- Links a humanoid's right hip drive to the thigh drive below it.
- Datum: hip pitch axis (along x) at the hip's centre; x to the robot's left, y back, z up.
- Hip drive output: face at x = -62, facing outboard. Thigh drive output: face at z = -144, facing up, axis at x = -6.
- Each output: six M5 threads and six dowels (6 across, standing 10 out) on a 38 circle, 25 bore. The dowels enter a toothed metal plate, 62 across, 6.35 thick, 18 teeth 6 high, to be housed flush. A metal ring, 53 x 1.9, lies under the screw heads.
- Separate inner cheek: seats at x = 66, four M5 at y = ±32, z = -110 and -128.
- Cover disc over the hip screws: 58 across, 4 thick.
- The leg's bus cable runs down the yoke's back, y = 47, and is tied there at x = 14, z = -112.
- Hip gear case sweeps to radius 97.5 as the thigh swings -20 to 100°.
- Torque: 100 N m lasting, 160 peak, at either output.
- Five a year, indoors.

Two outputs at right angles call for an L: an outboard cheek and a bridge under the hip drive. The inboard side stays open, so the drive can enter before the separate cheek closes the fork.

Sintered PA12 makes this shape without tooling, but it creeps above about 12 MPa. At peak each plate tooth passes 160 / (18 x 0.028) = 317 N over roughly 6 x 5.35 mm, about 10 MPa, so the toothed seats suffice.

The cheek is 21 thick. Under the hip screws 3.65 of nylon stays clamped between plate and ring, and the recess above ends in the cover disc's seat. The bridge's top at z = -99 clears the gear case by 1.5. Its floor is 23 thick under the thigh screws, since that joint also takes the leg's bending; 16.7 remains over the plate. Pockets lighten the rest of the bridge. Threaded inserts take the inner cheek's screws.

The model, in CadQuery:

```python
"""Hip yoke right."""

import math
import cadquery as cq

CLEARANCE = {5: 5.5}  # ISO 273, medium
INSERT_LENGTH = {5: 10}
TIP_ROOM = 2        # free depth behind an insert
PRINT_PRESS = 0.06  # interference on the diameter in a printed seat
PRINT_PLAY = 0.3    # on the diameter, between a printed spigot and its bore
DOWEL_LENGTH, DOWEL_HOLE = 20, 11  # dowels stand half out of each output, and carry its torque into reamed holes of the link or its output plate
SPIGOT = 12         # a link's pilot enters the output before the dowels do
FLANGE_RING = 1.9   # thickness of the ring that lies between an output and a metal link, or under the screws on a printed one
OUTPUT_PLATE, OUTPUT_PLATE_D = 6.35, 62  # between a drive's dowels and a nylon link
OUTPUT_TEETH, OUTPUT_TOOTH, OUTPUT_TOOTH_RADIUS = 18, 4, 1.5
BOND_LINE = 0.2     # epoxy round an output plate's teeth or dogs
SIDE_GAP = 1        # between turning and standing faces
IDLER_GAP = 4       # between gear cover and idler cheek, over the screw heads


class Large:
    length, bolt = 124, 5
    hub_d, seat_d = 50, 65  # 6810, ISO 15
    output_circle, output_screws, dowel, pilot = 38, 6, 6, 25


THIGH_YAW_AT = (6, 0, -144)      # from the hip
YOKE_INSIDE = Large.length / 2                 # output cheek; the idler cheek stands IDLER_GAP further off
IDLER_FACE = -YOKE_INSIDE - IDLER_GAP
HIP_MOTOR_RISE = 10
HIP_BRIDGE_FLOOR = 23
HIP_POCKET_FLOOR = 15
HIP_YOKE_HALF, HIP_YOKE_DEPTH, HIP_BRIDGE_TOP, HIP_YOKE_CORNER = 83, 47, -99, 14
HIP_CAP_D = 58
HIP_CAP = 4
TIE_HEIGHT = 5.5
TIE_AT = (-14, 47, -112)


def polar(radius, angle):
    return radius * math.cos(math.radians(angle)), radius * math.sin(math.radians(angle))


def toothed_plate(play=0):
    """Teeth with parallel flanks, and a gap on +x."""
    root, tip, half = Large.hub_d / 2 + play, OUTPUT_PLATE_D / 2 + play, OUTPUT_TOOTH / 2 + play
    flank = [(r, math.degrees(math.asin(half / r))) for r in (root, tip)]
    points = [polar(r, (k + 0.5) * 360 / OUTPUT_TEETH + side * angle)
              for k in range(OUTPUT_TEETH) for side in (-1, 1) for r, angle in flank[::-side]]
    return (
        cq.Workplane().polyline(points).close().extrude(OUTPUT_PLATE)
        .edges("|Z").filter(lambda e: math.hypot(e.Center().x, e.Center().y) < root + 0.1)
        .fillet(OUTPUT_TOOTH_RADIUS - play)
        .edges("|Z").filter(lambda e: math.hypot(e.Center().x, e.Center().y) > tip - 0.1)
        .fillet(OUTPUT_TOOTH_RADIUS + play)
    )


def mount_on_output(link, d, face, grip):
    """Gives the link a pilot spigot, a relief over the outer bearing ring, screw holes, and a plate's seat."""
    pilot = (d.pilot - PRINT_PLAY) / 2
    spigot = (
        cq.Workplane("XZ")
        .polyline([(0, 0), (pilot, 0), (pilot, 1 - SPIGOT), (pilot - 1, -SPIGOT),
                   (pilot - 3, -SPIGOT), (pilot - 3, -2), (0, -2)])
        .close()
        .revolve(360, (0, 0, 0), (0, 1, 0))
    )
    relief = cq.Workplane().circle(d.seat_d / 2 + 1).extrude(SIDE_GAP)
    dowels = (
        cq.Workplane().polarArray(d.output_circle / 2, 0, 360, d.output_screws)
        .circle(d.dowel / 2 + PRINT_PLAY).extrude(DOWEL_HOLE)
    )
    screws = (
        cq.Workplane().polarArray(d.output_circle / 2, 180 / d.output_screws, 360, d.output_screws)
        .circle(CLEARANCE[d.bolt] / 2).extrude(grip)
    )
    core = cq.Workplane().circle(pilot).extrude(OUTPUT_PLATE)
    room = toothed_plate(BOND_LINE).union(relief).union(dowels).union(screws).cut(core)
    return (
        link.union(cq.Workplane(obj=spigot.val().moved(face.location)))
        .cut(cq.Workplane(obj=room.val().moved(face.location)))
    )


def tie_bridge(at):
    """Bridge for a cable tie on the back of the link."""
    foot = cq.Workplane(origin=(at[0], at[1] - 2, at[2]))
    window = foot.box(5, TIE_HEIGHT - 0.5, 6, centered=(True, False, True))
    return (
        foot.box(5, TIE_HEIGHT + 2, 14, centered=(True, False, True))
        .edges("|X and >Y").fillet(2)
        .cut(window)
    )


HIP_PITCH_FACE = cq.Plane(origin=(YOKE_INSIDE, 0, 0), xDir=(0, *polar(1, 180 - HIP_MOTOR_RISE)), normal=(1, 0, 0))
THIGH_YAW_FACE = cq.Plane(origin=THIGH_YAW_AT, xDir=(-1, 0, 0), normal=(0, 0, 1))


def make_hip_yoke():
    bottom = THIGH_YAW_AT[2]
    cheek = (
        cq.Workplane(origin=(YOKE_INSIDE, 0, bottom))
        .box(HIP_YOKE_HALF - YOKE_INSIDE, 2 * HIP_YOKE_DEPTH, HIP_YOKE_DEPTH - bottom, centered=(False, True, False))
        .edges("|X and >Z").fillet(HIP_YOKE_DEPTH - 2)
    )
    yoke = (
        cq.Workplane("XZ")
        .polyline([(IDLER_FACE, bottom), (YOKE_INSIDE, bottom), (YOKE_INSIDE, HIP_BRIDGE_TOP + 4),
                   (YOKE_INSIDE - 4, HIP_BRIDGE_TOP), (IDLER_FACE, HIP_BRIDGE_TOP)])
        .close()
        .extrude(HIP_YOKE_DEPTH, both=True)
        .union(cheek)
        .edges(">X").edges("<Z").fillet(HIP_YOKE_CORNER)
    )

    # lightening pockets, and the room over the thigh yaw screws
    for low, high, half, floor in (
        (IDLER_FACE + 15, -24, HIP_YOKE_DEPTH - 8, HIP_POCKET_FLOOR),
        (36, YOKE_INSIDE - 6, HIP_YOKE_DEPTH - 8, HIP_POCKET_FLOOR),
        (-30, 42, 27, HIP_BRIDGE_FLOOR),
    ):
        yoke = yoke.cut(
            cq.Workplane(origin=((low + high) / 2, 0, bottom + floor))
            .box(high - low, 2 * half, HIP_BRIDGE_TOP - bottom - floor, centered=(True, True, False))
            .edges("|Z").fillet(5)
        )
    low, high = HIP_BRIDGE_TOP + 10, -40
    yoke = yoke.cut(
        cq.Workplane(origin=(YOKE_INSIDE, 0, (low + high) / 2))
        .box(HIP_YOKE_HALF - 8 - YOKE_INSIDE, 2 * (HIP_YOKE_DEPTH - 10), high - low, centered=(False, True, True))
        .edges("|X").fillet(8)
    )
    yoke = yoke.cut(
        cq.Workplane("XZ", origin=(0, -HIP_YOKE_DEPTH, 0))
        .pushPoints([(0, -112), (0, -130)]).rect(3, 8).extrude(-5)
    )

    # cheek on the hip pitch drive, clamped between output plate and flange ring
    grip = DOWEL_LENGTH / 2 + FLANGE_RING
    yoke = mount_on_output(yoke, Large, HIP_PITCH_FACE, grip)
    yoke = yoke.cut(
        cq.Workplane("YZ", origin=(YOKE_INSIDE + grip - FLANGE_RING, 0, 0))
        .circle(Large.hub_d / 2 + 2).extrude(15)
    )
    yoke = yoke.cut(
        cq.Workplane("YZ", origin=(HIP_YOKE_HALF - HIP_CAP, 0, 0))
        .circle((HIP_CAP_D - PRINT_PRESS) / 2).extrude(HIP_CAP)
    )

    yoke = mount_on_output(yoke, Large, THIGH_YAW_FACE, HIP_BRIDGE_FLOOR + FLANGE_RING)

    # inserts for the idler cheek's screws
    inserts = (
        cq.Workplane("YZ", origin=(IDLER_FACE, 0, 0))
        .pushPoints([(y, z) for y in (-32, 32) for z in (-110, -128)])
    )
    yoke = (
        yoke.cut(inserts.circle(6 / 2).extrude(INSERT_LENGTH[5]))
        .cut(inserts.circle(5.4 / 2).extrude(INSERT_LENGTH[5] + TIP_ROOM))
    )
    return yoke.union(tie_bridge(TIE_AT))


result = make_hip_yoke().mirror("YZ")
```
